At the wrist of a palletizing robot, a Ø22 bundle of cables and hose arches up beside a motor and comes down to the wrist frame. Its far end needs a fixed point, or the plugs would take the pull.

Requirements, measured from the upper of two M6 threads in the frame's flat side wall:
- the second thread lies 39 mm straight below;
- the bundle's clip is held by one M6 screw, 127 mm above, on the side that faces the motor;
- the bundle pulls with up to 50 N, in any direction, at every move;
- nothing sharp near the cables;
- indoor dust and knocks; 200 a year.

A flat strip is enough, so it is laser cut from 6 mm S235 with no bend. It stands against the wall on two screws, which also keep it from turning.

The worst pull is straight away from the wall: 50 N × 127 mm = 6,350 N mm at the upper screw hole. The strip is about 19 mm wide there, less 6.6 for the hole, which leaves a modulus of 76 mm³ and a stress of 84 MPa. That is about a third of the yield point.

As the pull comes at every move, fatigue is the harder test. The hole about doubles the stress at its edge, to 168 MPa. A pull toward the motor hardly bends the strip there, because it leans on the wall, which reaches some 40 mm above the hole. So the edge swings between 0 and 168 MPa, which is 84 ± 84. A laser-cut edge in S235 (tensile strength 360 MPa) stands about ±130 MPa in reversed bending, and with this mean stress 130 × (1 − 84/360) = ±100 MPa. The strip holds, with about a fifth to spare.

At 6 mm the strip is also thick enough to be tapped for the clip, so no nut is needed behind it. It tapers from 20 mm at the foot to a round end 16 mm wide, which runs on above the clip. Tumbling takes the edges off before it is painted.

The model, in build123d:

```python
"""Cable post, lying flat: +y is up, z = 0 is the face toward the wall and the motor, and the origin lies 3 mm below the upper screw hole.

Of the flat pieces listed in SHEETS, only "strip" is built here.
"""

import math
from dataclasses import dataclass
from build123d import *

def polar(length, angle):
    return (length * math.cos(math.radians(angle)), length * math.sin(math.radians(angle)))


def plus(a, b):
    return (a[0] + b[0], a[1] + b[1])


METRIC = {3: (0.5, 3.4, 5.5, 6.5, 2.5), 4: (0.7, 4.5, 7, 8, 3), 6: (1, 6.6, 10, 11, 5), 8: (1.25, 9, 13, 15, 6), 10: (1.5, 11, 16, 18, 8), 12: (1.75, 13.5, 18, 20, 10), 16: (2, 17.5, 24, 26, 14)}
POINT = 140  # drill point


def facing(point, normal, along=None):
    """A place on a face; its z points out of the metal."""
    along = along or ((0, 1, 0) if abs(normal[0]) > 0.99 else (1, 0, 0))
    return Plane(point, x_dir=along, z_dir=normal).location


def top(z, x=0, y=0):
    return Pos(x, y, z)


def four(x, y):
    return [(x, y), (-x, y), (-x, -y), (x, -y)]


def about(x, y, radius):
    """In an outline: a full arc about this centre."""
    return (x, y, radius, True)


def outline(*corners):
    """A face through corners (x, y, radius) and round arcs about(x, y, radius), anticlockwise."""
    hubs = [(Vector(c[0], c[1]), c[2] if len(c) == 4 else 0) for c in corners]
    runs = []
    for (a, ra), (b, rb) in zip(hubs, hubs[1:] + hubs[:1]):
        way = (b - a).normalized().rotate(Axis.Z, math.degrees(math.asin((ra - rb) / (b - a).length)))
        out = Vector(way.Y, -way.X)
        runs.append((a + out * ra, b + out * rb, way))
    bends = []
    for corner, (centre, r), before, after in zip(corners, hubs, runs[-1:] + runs[:-1], runs):
        radius = corner[2] if len(corner) == 3 else 0
        back = radius * math.tan(math.radians(before[2].get_angle(after[2])) / 2)
        bends.append((before[1] - before[2] * back, before[2], after[0] + after[2] * back))
    edges = []
    for (start, way, end), following in zip(bends, bends[1:] + bends[:1]):
        if (end - start).length > 1e-6:
            edges.append(Edge.make_tangent_arc(start, way, end))
        edges.append(Edge.make_line(end, following[0]))
    return Face(Wire(edges))


def disc(x, y, radius):
    return Face(Wire.make_circle(radius, Plane((x, y, 0))))


def oblong(x0, x1, y0, y1, radius):
    return outline((x0, y0, radius), (x1, y0, radius), (x1, y1, radius), (x0, y1, radius))


def bean(radius, wide, spread):
    """A round-ended slot along an arc, whose end centres lie the spread to each side of +x."""
    outer, inner = ([polar(radius + side * wide / 2, side * k * spread) for k in (-1, 0, 1)] for side in (1, -1))
    tips = [plus(polar(radius, side * spread), polar(wide / 2, side * (spread + 90))) for side in (1, -1)]
    return Face(Wire([Edge.make_three_point_arc(*arc) for arc in (outer, (outer[2], tips[0], inner[0]), inner, (inner[2], tips[1], outer[0]))]))


def mirrored(*corners):
    """The corners on the -y side, and their images on the other."""
    return [*corners, *[(c[0], -c[1], *c[2:]) for c in reversed(corners)]]


def broken(profile):
    """A half section (r, z) with a chamfer at each point that has a third number."""
    points = []
    for a, p, b in zip(profile[-1:] + profile[:-1], profile, profile[1:] + profile[:1]):
        ways = [(Vector(*q[:2]) - Vector(*p[:2])).normalized() for q in (a, b)]
        points += [(p[0] + w.X * p[2], p[1] + w.Y * p[2]) for w in ways] if len(p) > 2 else [p]
    return points


def section(profile):
    return Face(Wire.make_polygon([(r, 0, z) for r, z in broken(list(profile))]))


def ring(*profile):
    return Solid.revolve(section(profile), 360, Axis.Z)


@dataclass
class Drilled:
    places: list
    d: float
    depth: float
    thread: int = 0
    thread_depth: float = 0
    head: tuple = ()  # counterbore: diameter, depth
    sunk: float = 0  # countersink's diameter
    reamed: bool = False

    def body(self):
        r, tip = self.d / 2, self.d / 2 / math.tan(math.radians(POINT / 2))
        mouth = [(r, 0)]
        if self.thread:
            mouth = [(self.thread / 2, 0), (self.thread / 2, -self.thread_depth), (r, -self.thread_depth)]
        if self.head:
            mouth = [(self.head[0] / 2, 0), (self.head[0] / 2, -self.head[1]), (r, -self.head[1])]
        if self.sunk:
            mouth = [(self.sunk / 2, 0), (r, r - self.sunk / 2)]
        return ring((0, 0), *mouth, (r, -self.depth), (0, -self.depth - tip))


def tapped(places, size, depth):
    pitch = METRIC[size][0]
    return Drilled(places, round(size - pitch + 0.001, 1), depth + math.ceil(3 * pitch), size, depth)


def tapped_through(places, size, wall):
    return tapped(places, size, wall + math.ceil(2.5 * METRIC[size][0]))


def machine(features):
    """Cuts the features into the part that is being built."""
    for feature in features:
        cutter = feature.body()
        with Locations(*feature.places):
            add(cutter, mode=Mode.SUBTRACT)


HATCH, HATCH_SCREWS, HATCH_WINDOW, COVER_SHEET = (195, 150), four(81, 61), (130, 95), 3
PANEL, PANEL_SHEET, PANEL_WINDOW = (400, 156), 4, (340, 110)
GASKET = 1.5
PANEL_SCREWS = [*four(186, 67), *four(62, 67)]
STOP_R = 312
SLIDER_SPREAD = 3.5
SLIDER_WIDE = 29
SLIDER_THICK = 25
TABLE_R = 352
DOOR = (272, 178)
DOOR_SCREWS = four(123, 75)
KNEE, BELLY, TAIL_UNDER = (-1008, 48), (-135, -12), 22  # corners of the underside
NOSE_UNDER = (-1370, -42)
LID_SCREWS = {"short": [(47, 0), (0, 32), (-47, 0), (0, -32)], "long": [(72, 0), (0, 32), (-72, 0), (0, -32)]}
LID_LONG, LID_WIDE, LID_SINK = {"short": 120, "long": 170}, 84, 4


def beneath(a, b, x):
    """A place on the forearm's underside, between two of its corners."""
    slope = (b[1] - a[1]) / (b[0] - a[0])
    return facing((x, 0, a[1] + slope * (x - a[0])), (slope, 0, -1), (1, 0, slope)) * Pos(0, 0, -LID_SINK)


LIDS = {"short": [beneath(KNEE, BELLY, -830), beneath(KNEE, BELLY, -430), beneath((0, TAIL_UNDER), (1, TAIL_UNDER), 300)], "long": [beneath(NOSE_UNDER, KNEE, -1190)]}
STRIP_SCREWS = [(0, 3), (0, -36)]
UNION_THREAD = 20
KEEPER_DROP = 38
BARREL_BORE = 59
BARREL_START = 63
BARREL_FLOOR = 15
FILL_VALVE = (0, 38)


def centred(length, width, corner, x=0, y=0):
    return oblong(x - length / 2, x + length / 2, y - width / 2, y + width / 2, corner)


def holes(points, d):
    return [(*p, d) for p in points]


SOCKETS = [(-140, 0), (-76, 0)]
SOCKET_WINDOW = (35, 82)
RELEASE_SOCKET, TOOL_SOCKET = (12, 30), (12, -32)
PANEL_UNION, EARTH_STUD = (-24, -32), (-24, 12)
FORK_PLATE = 20
POCKET_WIDE, POCKET_HIGH, POCKET_LONG, POCKET_WALL, POCKET_LAND = 176, 66, 76, 8, 6  # a box of four plates; its sides stand proud of the roof by the land, for the weld
LUG_THICK = 25
STRIP_TOP, STRIP_THICK, POST_CLIP = 232, 6, (0, 130)
SHEETS = {
    "hatch": (centred(*HATCH, 10), holes(HATCH_SCREWS, 6.6), [], COVER_SHEET),
    "door": (centred(*DOOR, 10), holes(DOOR_SCREWS, 6.6), [], COVER_SHEET),
    **{k: (centred(LID_LONG[k], LID_WIDE, LID_WIDE / 2 - 1), holes(LID_SCREWS[k], 6.6), [], COVER_SHEET) for k in LIDS},
    "panel": (centred(*PANEL, 10), holes([*PANEL_SCREWS, EARTH_STUD], 6.6) + holes([PANEL_UNION, RELEASE_SOCKET, TOOL_SOCKET], UNION_THREAD + 0.5), [centred(*SOCKET_WINDOW, 2, *s) for s in SOCKETS], PANEL_SHEET),
    "hatch gasket": (centred(*HATCH, 10), holes(HATCH_SCREWS, 6.6), [centred(*HATCH_WINDOW, 18)], GASKET),
    "panel gasket": (centred(*PANEL, 10), holes(PANEL_SCREWS, 6.6), [centred(*PANEL_WINDOW, 18)], GASKET),
    "fork": ((outline(*mirrored((280, -200), (488, -200, 3))) - disc(0, 0, TABLE_R + 5)).face(), [], [], FORK_PLATE),
    "pocket plate": (centred(POCKET_WIDE - 2 * POCKET_WALL, POCKET_LONG, 0), [], [], POCKET_WALL),
    "pocket side": (centred(POCKET_LONG, POCKET_HIGH + POCKET_LAND, 0), [], [], POCKET_WALL),
    "slider": (bean(STOP_R, SLIDER_WIDE, SLIDER_SPREAD), [], [], SLIDER_THICK),
    "keeper": (outline(about(0, 0, 22), (-24, -51, 5), (24, -51, 5)), holes([(0, 0), (0, -KEEPER_DROP)], 11), [], 6),
    "strip": (outline((-10, -50, 3), (10, -50, 3), about(0, STRIP_TOP - 8, 8)), holes(STRIP_SCREWS, 6.6), [], STRIP_THICK),
    "lug": (outline(about(0, 0, 36), (40, BARREL_START), (-40, BARREL_START)), [], [], LUG_THICK),
    "floor": (disc(0, 0, BARREL_BORE), holes([FILL_VALVE], 15), [], BARREL_FLOOR),
}
STRIP_CUTS = [tapped_through([top(STRIP_THICK, *POST_CLIP)], 6, STRIP_THICK)]
kind = "strip"
features = STRIP_CUTS

face, rounds, windows, thickness = SHEETS[kind]
with BuildPart() as sheet:
    extrude(face, thickness, dir=(0, 0, 1))
    for x, y, d in rounds:
        with Locations((x, y)):
            Hole(d / 2)
    for opening in windows:
        extrude(opening, thickness, dir=(0, 0, 1), mode=Mode.SUBTRACT)
    machine(features)

result = sheet.part
```
